A wafer chuck's head rides on the rod of an air cylinder and must not turn, because that would twist a welded bellows. This pin, fixed inside the cylinder parallel to the rod and 48 mm from its axis, prevents it.

The cylinder's two end blocks have inner faces 54 mm apart. Each has a blind hole for the pin, 12 mm in diameter and 14 mm deep. The blocks must close fully on the barrel between them. The piston slides 30 mm along the pin on a bronze bush whose bore is 11.97 mm, and an O-ring of 11.6 × 2.4 mm beside the bush seals on the pin.

The stray pull of hoses and cables tries to turn the head. Air at 10 bar on one end pushes the pin lengthways with 0.11 kN. Expect damp air, 100,000 strokes a year and bakes at 120 °C. Make 60 a year.

What matters here is little play and a smooth surface. The pin is 11.9 mm in diameter, 0.07 mm under the bush's bore and 0.1 mm under the blocks' holes. At 48 mm from the axis that lets the head turn by about 0.1° each way.

From the bottom of one hole to the bottom of the other is 54 + 2 × 14 = 82 mm. The pin is 81.6 mm long. A pin over 82 mm would hold the blocks off the barrel. The holes trap it, so it needs no thread or screw, and the 0.11 kN of air only pushes it against a hole's end.

It is turned from 303 bar, which cuts easily and doesn't rust in damp air, then ground, because both the bush and the O-ring slide on it. The 1 mm chamfers bring its tips down to 9.9 mm, so they enter the 11.6 mm O-ring without cutting it.

The model, in build123d:

```python
"""Guide pin."""

from build123d import *

LEAD_IN = 1
BARREL_L = 67
SPIGOT_H = 6.5
GUIDE_D = 11.9
GUIDE_SUNK = 14
GUIDE_L = BARREL_L - 2 * SPIGOT_H + 2 * GUIDE_SUNK - 0.4


def section(*steps):
    """Half section of a round piece, from its corners (diameter, z)."""
    return Face(Wire.make_polygon([(d / 2, 0, z) for d, z in steps]))


def band(inner, outer, z, height):
    return section((inner, z), (outer, z), (outer, z + height), (inner, z + height))


def rims(piece, *corners):
    """The round edges at these (diameter, z)."""
    return [e for e in piece.edges().filter_by(GeomType.CIRCLE) if any((e.arc_center - Vector(0, 0, z)).length + abs(2 * e.radius - d) < 0.001 for d, z in corners)]


with BuildPart() as pin:
    revolve(band(0, GUIDE_D, 0, GUIDE_L))
    chamfer(rims(pin, (GUIDE_D, 0), (GUIDE_D, GUIDE_L)), LEAD_IN)

result = pin.part
```
